This upper plate closes a lunar rover's body and carries its launch pedestal, solar wing, computer and battery; four are needed a year, and mass is tight. With x aft and y across from the centre of its outer face, it fills the 310 mm between two end walls and covers two side walls, 160 mm apart inside and 170 mm outside, with M2.5 threads at x ±30, ±90 and ±150, y ±82.5. A 50 mm release seat stands at the origin (12 mm spigot, four M5 screws at radius 16 on the diagonals) and brings in 64 N m during launch; hinges stand at (-68, ±55), the computer's screws at (-70 ±29, ±24.5) and the battery's at (64 ±24, ±63) meet it 11 mm below the outer face, and a processor at (-70, 0), whose top lies 8.5 mm below that face, must lose its heat here. The end walls' M2.5 screws enter 2.5 mm below the outer face at y ±78 and, aft only, also at ±26, since a camera covers the middle of the front wall; 2 mm dowels meet the end walls at y ±52 on the same level, and the side walls at (0, ±82.5). Each hinge has two M2.5 screws, at x -81 and 5 mm to either side of its middle, and a tongue 3 mm wide and 1.5 mm high at x -76. The plate also takes a sun sensor (M2.5 screws at (-99 ±13.5, ±21), its lead through a 12 mm hole at (-99, 0)), two 25 mm antennas on M6 studs at (-101, ±65), sunk 2 mm, a thermistor at (-130, 0), the wing's leads through a 12 mm hole at (-74, 18), and the wing's lock at (126, 0), with an 11 mm collar and M2.5 screws at x 126 ±10.5. Two M6 switches at (0, ±15) and an M6 socket at (15, 0) pass through it into the release seat.

Four plates a year with many positions to hold call for milling from solid. I take 6061, which conducts the processor's heat well, and paint it white.

The edge is 5 mm thick where it lies on the side walls. Between them the plate is 6 mm thick and 159.8 mm wide, so it registers with 0.1 mm a side, and a 0.5 mm chamfer leads it in. Pockets 4 mm deep leave a 2 mm skin and take out mass. None reaches under the release seat, because the 64 N m enters there; that ground keeps its 6 mm.

Eight bosses, 7 mm across, reach down to the 11 mm level. Their blind holes end 3.5 mm short of the outer face, so no dust gets in. A 20 mm square boss stops 1.2 mm above the processor, which leaves room for a squeezed thermal pad. Slots 3 mm wide set the hinges square, and dowel holes locate the four walls.

The part in FreeCAD (millimetres):

```python
"""Deck."""

import math
import FreeCAD as App
import Part
from FreeCAD import Vector

BODY_L = 320
BODY_W = 170
WALL = 5
TUBE_L = BODY_L - 2 * WALL
LEAD_IN = 0.3
PITCH = {2: 0.4, 2.5: 0.45, 3: 0.5, 4: 0.7, 5: 0.8, 6: 1}
CLEAR = {2: 2.4, 2.5: 2.9, 3: 3.4, 5: 5.5, 6: 6.4}
THREAD_DEPTH, CORE_DEPTH = 5.5, 6.5  # blind M2.5 holes in the two ends
EDGE_SCREW_X, EDGE_SCREW_Y = (-150, -90, -30, 30, 90, 150), (BODY_W - WALL) / 2
END_SCREW_Y = (-78, -26, 26, 78)
PLATE_T = 6
DECK_SKIN = 2
POCKET_R = 6.5
REGISTER_W = BODY_W - 2 * WALL - 0.2
REGISTER_LEAD_IN = 0.5
DOWEL_D = 2
DOWEL_IN = 3
END_DOWEL_Y = 52
BOSS_D, BOSS_T, BOSS_THREAD, BOSS_CORE = 7, 11, 6.5, 7.5
DECK_POCKETS = ((-146, -119, -23.5, 23.5), (-108, -90, -17, 17), (51, 77, -23.5, 23.5), (91, 108, -23.5, 23.5), (110, 146, 9, 23.5),
                (-146, -118, 25.5, 62), (-116, -74, 30, 44), (-72, -42, 25.5, 62), (-40, -1, 28, 62), (1, 37, 28, 62), (51, 77, 25.5, 62), (91, 146, 25.5, 62),
                (-146, -118, 64, 76), (-72, -42, 64, 76), (-40, 39, 64, 76), (41, 87, 64, 76), (89, 146, 64, 76))
SENSOR_X = -99
SENSOR_SCREW = (13.5, 21)
ANTENNA_X = -101
ANTENNA_Y = 65
ANTENNA_D = 25
ANTENNA_SINK = 2
THERMISTOR_X, THERMISTOR_HOLE_D = -130, 7.5  # its plug passes the hole
FEED = (-74, 18)
FEED_D = 12
HINGE_X = -68
HINGE_Y = 55
BASE_SCREW = (-13, 5)
KEY_X = -8
KEY_W = 3
KEY_L = 13
KEY_H = 1.5
LOCK_X = 126
LOCK_COLLAR_D = 11
LOCK_SCREW_X = 10.5
SEAT_SPIGOT_D = 12
SEAT_SCREW_R = 16
FOOT_PIN_R = 15
COMPUTER_X = -70
COMPUTER_HOLES = (29, 24.5)
HEAT_BOSS_W = 20
HEAT_BOSS_T = 7.3
BATTERY_X = 64
CRADLE_SCREW = (24, 63)


def polar(r, angles):
    return [(r * math.cos(math.radians(a)), r * math.sin(math.radians(a))) for a in angles]


def four(x, y, about=0):
    return [(about + i * x, j * y) for i in (-1, 1) for j in (-1, 1)]


def pockets(spans, z, depth, radius=POCKET_R):
    """Pockets with round corners, from z down."""
    solids = []
    for x0, x1, y0, y1 in spans:
        box = Part.makeBox(x1 - x0, y1 - y0, depth, Vector(x0, y0, z - depth))
        upright = [e for e in box.Edges if e.BoundBox.ZLength > depth / 2]
        solids.append(box.makeFillet(min(radius, (y1 - y0) / 2 - 0.5), upright))
    return Part.makeCompound(solids)


def holes(shape, points, d, depth, plane=App.Placement()):
    """Holes that go into the plane, against its normal."""
    tools = Part.makeCompound([Part.makeCylinder(d / 2, depth, Vector(x, y, -depth)) for x, y in points])
    tools.Placement = plane
    return shape.cut(tools)


def tapped(shape, points, d, plane, thread=THREAD_DEPTH, core=CORE_DEPTH):
    shape = holes(shape, points, d, thread, plane)
    return holes(shape, points, d - PITCH[d], core, plane)


def level(z):
    """A level face that looks down; its x is the piece's, its y is mirrored."""
    return App.Placement(Vector(0, 0, z), App.Rotation(Vector(1, 0, 0), 180))


def facing(origin, normal):
    """An upright face; its y is the piece's z."""
    up = Vector(0, 0, 1)
    return App.Placement(origin, App.Rotation(up.cross(normal), up, normal, "ZXY"))


EDGE_HOLES = [(x, j * EDGE_SCREW_Y) for x in EDGE_SCREW_X for j in (-1, 1)]
CORNER_SCREW_Y = END_SCREW_Y[::3]  # at the front, where a camera covers the middle of the end wall
SENSOR_HOLES = four(*SENSOR_SCREW)
BASE_HOLES = [(BASE_SCREW[0], j * BASE_SCREW[1]) for j in (-1, 1)]
SEAT_HOLES = polar(SEAT_SCREW_R, range(45, 360, 90))
SWITCH_HOLES = polar(FOOT_PIN_R, (90, 270))
SOCKET_HOLE = (FOOT_PIN_R, 0)
LOCK_HOLES = [(LOCK_X + i * LOCK_SCREW_X, 0) for i in (-1, 1)]
DECK_TAPS = [(SENSOR_X + x, y) for x, y in SENSOR_HOLES] + [(HINGE_X + x, j * HINGE_Y + y) for x, y in BASE_HOLES for j in (-1, 1)] + LOCK_HOLES
SIDE_DOWELS, END_DOWELS = [(0, j * EDGE_SCREW_Y) for j in (-1, 1)], [(j * END_DOWEL_Y, -WALL / 2) for j in (-1, 1)]
COMPUTER_BOSSES, CRADLE_BOSSES = four(*COMPUTER_HOLES, COMPUTER_X), four(*CRADLE_SCREW, BATTERY_X)
ANTENNAS = [(ANTENNA_X, j * ANTENNA_Y) for j in (-1, 1)]


def end_holes(i, camera_end):
    """Places of the screws in the end that looks along i."""
    return [(y, -WALL / 2) for y in (CORNER_SCREW_Y if i == camera_end else END_SCREW_Y)]


def cover_plate(length, camera_end):
    """The plate, its register between the side walls, and the screw holes along its edges and in its ends."""
    register = Part.makeBox(length, REGISTER_W, PLATE_T, Vector(-length / 2, -REGISTER_W / 2, -PLATE_T))
    bottom = [e for e in register.Edges if e.CenterOfMass.z < -PLATE_T + 0.01]
    register = register.makeChamfer(REGISTER_LEAD_IN, bottom)
    plate = Part.makeBox(length, BODY_W, WALL, Vector(-length / 2, -BODY_W / 2, -WALL))
    plate = plate.fuse(register).removeSplitter()
    plate = holes(plate, EDGE_HOLES, CLEAR[2.5], WALL)
    for i in (-1, 1):
        plate = tapped(plate, end_holes(i, camera_end), 2.5, facing(Vector(i * length / 2, 0, 0), Vector(i, 0, 0)))
    return plate


def key_slots(places, depth):
    """The slots for the tongues under the hinges."""
    r, s = KEY_W / 2, (KEY_L - KEY_W) / 2
    slots = []
    for x, y in places:
        a, b = Vector(x + r, y - s, -depth), Vector(x + r, y + s, -depth)
        c, d = Vector(x - r, y + s, -depth), Vector(x - r, y - s, -depth)
        outline = Part.Wire([
            Part.LineSegment(a, b).toShape(),
            Part.Arc(b, Vector(x, y + s + r, -depth), c).toShape(),
            Part.LineSegment(c, d).toShape(),
            Part.Arc(d, Vector(x, y - s - r, -depth), a).toShape(),
        ])
        slots.append(Part.Face(outline).extrude(Vector(0, 0, depth)))
    return Part.makeCompound(slots)


deck = cover_plate(TUBE_L, camera_end=-1)
spans = set(DECK_POCKETS) | {(x0, x1, -y1, -y0) for x0, x1, y0, y1 in DECK_POCKETS}
deck = deck.cut(pockets(sorted(spans), -DECK_SKIN, PLATE_T - DECK_SKIN))
bosses = [Part.makeCylinder(BOSS_D / 2, BOSS_T - PLATE_T, Vector(x, y, -BOSS_T)) for x, y in COMPUTER_BOSSES + CRADLE_BOSSES]
bosses.append(Part.makeBox(HEAT_BOSS_W, HEAT_BOSS_W, HEAT_BOSS_T - PLATE_T,
                           Vector(COMPUTER_X - HEAT_BOSS_W / 2, -HEAT_BOSS_W / 2, -HEAT_BOSS_T)))
deck = deck.multiFuse(bosses).removeSplitter()
deck = tapped(deck, COMPUTER_BOSSES + CRADLE_BOSSES, 2.5, level(-BOSS_T), BOSS_THREAD, BOSS_CORE)
deck = holes(deck, DECK_TAPS, 2.5, PLATE_T)
deck = deck.cut(key_slots([(HINGE_X + KEY_X, j * HINGE_Y) for j in (-1, 1)], KEY_H + LEAD_IN))
deck = holes(deck, ANTENNAS, ANTENNA_D + 0.4, ANTENNA_SINK)
deck = holes(deck, ANTENNAS, CLEAR[6], PLATE_T)
deck = holes(deck, SWITCH_HOLES + [SOCKET_HOLE], CLEAR[6], PLATE_T)
deck = holes(deck, [FEED, (SENSOR_X, 0)], FEED_D, PLATE_T)
deck = holes(deck, [(THERMISTOR_X, 0)], THERMISTOR_HOLE_D, PLATE_T)
deck = holes(deck, [(LOCK_X, 0)], LOCK_COLLAR_D, PLATE_T)
deck = holes(deck, [(0, 0)], SEAT_SPIGOT_D, PLATE_T)
deck = holes(deck, SEAT_HOLES, CLEAR[5], PLATE_T)
deck = holes(deck, SIDE_DOWELS, DOWEL_D - 0.02, DOWEL_IN, level(-WALL))
for i in (-1, 1):
    deck = holes(deck, END_DOWELS, DOWEL_D - 0.02, DOWEL_IN, facing(Vector(i * TUBE_L / 2, 0, 0), Vector(i, 0, 0)))

result = deck.removeSplitter()
Part.show(result)
```
